- Holds a canted vertical thruster of an underwater vehicle to a beam on the vehicle's centreline.
- Datum: centreline x 0, z up from the vehicle's underside.
- Thruster axis: through x 262, z 705, leaning 30° with its top inboard. The propeller sits there, the motor below.
- Two clamps at 130 and 162 down the axis. Each has M6 screws 50 and 68 from the axis, on its inboard lower side. The thruster's body has radius 35.
- Beam: 40 × 40, from z 580 to 620, ending at x 140. It has M8 threads in its flat face at z 600, x 20, 70 and 125. That face, like the clamps' flat faces, stands 6 off the plane of the two thruster axes.
- A deck lies above z 620. The opposite thruster's holder comes in from the other side of the centreline, in the same plane.
- Thrust 250 N, 400 N at peak, either way along the axis.
- Two a year, one for each side. Sea water.

The thrust line passes 217 mm from the middle of the beam's bolts, so the joint must take 400 × 0.217 = 87 N m at peak. A flat plate in the plane of that moment carries it edgewise, with no bend or weld.

I mill it from 12 mm 6061-T6. Beyond the beam's end, at x 150, the arm is at least 70 deep and the moment about 64 N m: 64,000 / (12 × 70² / 6) = 6.5 MPa. The foot works harder. At x 95 it is only 40 deep, and of the thrust's 79 N m there the outermost screw takes 29, which leaves 50: 50,000 / (12 × 40² / 6) = 16 MPa, against a yield of about 240.

Three M8 screws spread over 105 mm hold it. The outermost takes about 840 N from the moment and 133 N directly, under 1 kN in all. The foot stops at x 3, so two plates meet on the centreline with a 6 mm gap. The top edge follows the deck at z 620.

At the thruster the plate starts 38 from the axis, 3 clear of the body, with four M6 threads right through. All holes go through, so one shape serves both sides, turned over.

The model, in build123d:

```python
"""Well pylon, drawn flat: x runs from the thruster's axis toward the beam, y up the axis from the propeller, z through the plate."""

import math
from build123d import *

BALANCE_Y = 635  # the centres of mass and buoyancy: the lift point and both vertical thrusters lie in this plane
UPPER_Z = 620
BEAM = 40
CANT = 30
WELL_X = 262
WELL_Y = BALANCE_Y
WELL_Z = 705
CLAMP_T = 12
CLAMP_Z = [-168, -136]
CLAMP_SCREW_X = [50, 68]
PYLON_T = 12
PYLON_FOOT = 38
WELL_BEAM_X = 140
WELL_SCREW_X = [20, 70, 125]
WELL_PYLON_ROOT = [(150, 535), (95, UPPER_Z - BEAM), (3, UPPER_Z - BEAM), (3, UPPER_Z), (WELL_BEAM_X, UPPER_Z)]  # x, z
PORT = 12.7
PITCH = {3: 0.5, 4: 0.7, 5: 0.8, 6: 1, 8: 1.25, 10: 1.5, 12: 1.75, PORT: 1.27}
TAP_DRILL = {3: 2.5, 4: 3.3, 5: 4.2, 6: 5, 8: 6.8, 10: 8.5, 12: 10.2, PORT: 11.5}
CLEAR = {3: 3.4, 4: 4.5, 5: 5.5, 6: 6.6, 8: 9, 10: 11}
DOWN = (Align.CENTER, Align.CENTER, Align.MAX)
X, Y, Z = Vector(1, 0, 0), Vector(0, 1, 0), Vector(0, 0, 1)
SIDES = (1, -1)  # port, starboard
CUT = Mode.SUBTRACT


def sin(angle):
    return math.sin(math.radians(angle))


def cos(angle):
    return math.cos(math.radians(angle))


def at(point, way=Z, across=None):
    """A place whose z points along way and whose x along across."""
    return Plane(point, x_dir=across, z_dir=way).location


def on_face(points, z):
    return [Pos(x, y, z) for x, y in points]


def plan(spots):
    return [(spot.position.X, spot.position.Y) for spot in spots]


def drill(holes, d, depth):
    with Locations(*holes):
        Cylinder(d / 2, depth, align=DOWN, mode=CUT)


def tap(holes, size, depth, through=False):
    drill(holes, size, depth)
    if not through:
        drill(holes, TAP_DRILL[size], depth + 2 * PITCH[size])


def rounded(points, radius):
    with BuildSketch() as outline:
        Polygon(*points, align=None)
        fillet(outline.vertices(), radius)
    return outline.sketch


WELL_THRUSTERS = [at((s * WELL_X, WELL_Y, WELL_Z), (-s * sin(CANT), 0, cos(CANT)), (-s * cos(CANT), 0, -sin(CANT))) for s in SIDES]
PYLON = at((0, PYLON_T / 2, 0), -Y, X)  # in a thruster: x toward the frame, y along the thruster
PYLON_FACE = on_face([(x, z + CLAMP_T / 2) for x in CLAMP_SCREW_X for z in CLAMP_Z], PYLON_T)


def on_well_pylon(points):
    """Points (x, z) of the vehicle, in the port well pylon's coordinates."""
    return plan([(WELL_THRUSTERS[0] * PYLON).inverse() * Pos(x, WELL_Y, z) for x, z in points])


ear, fore, aft = CLAMP_SCREW_X[-1] + 14, CLAMP_Z[0] - 10, CLAMP_Z[1] + 24
with BuildPart() as pylon:
    extrude(rounded([(ear, aft), (PYLON_FOOT, aft), (PYLON_FOOT, fore), (ear, fore), *on_well_pylon(WELL_PYLON_ROOT)], 6), PYLON_T, Z)
    tap(PYLON_FACE, 6, PYLON_T, through=True)
    drill(on_face(on_well_pylon([(x, UPPER_Z - BEAM / 2) for x in WELL_SCREW_X]), PYLON_T), CLEAR[8], PYLON_T)

result = pylon.part
```
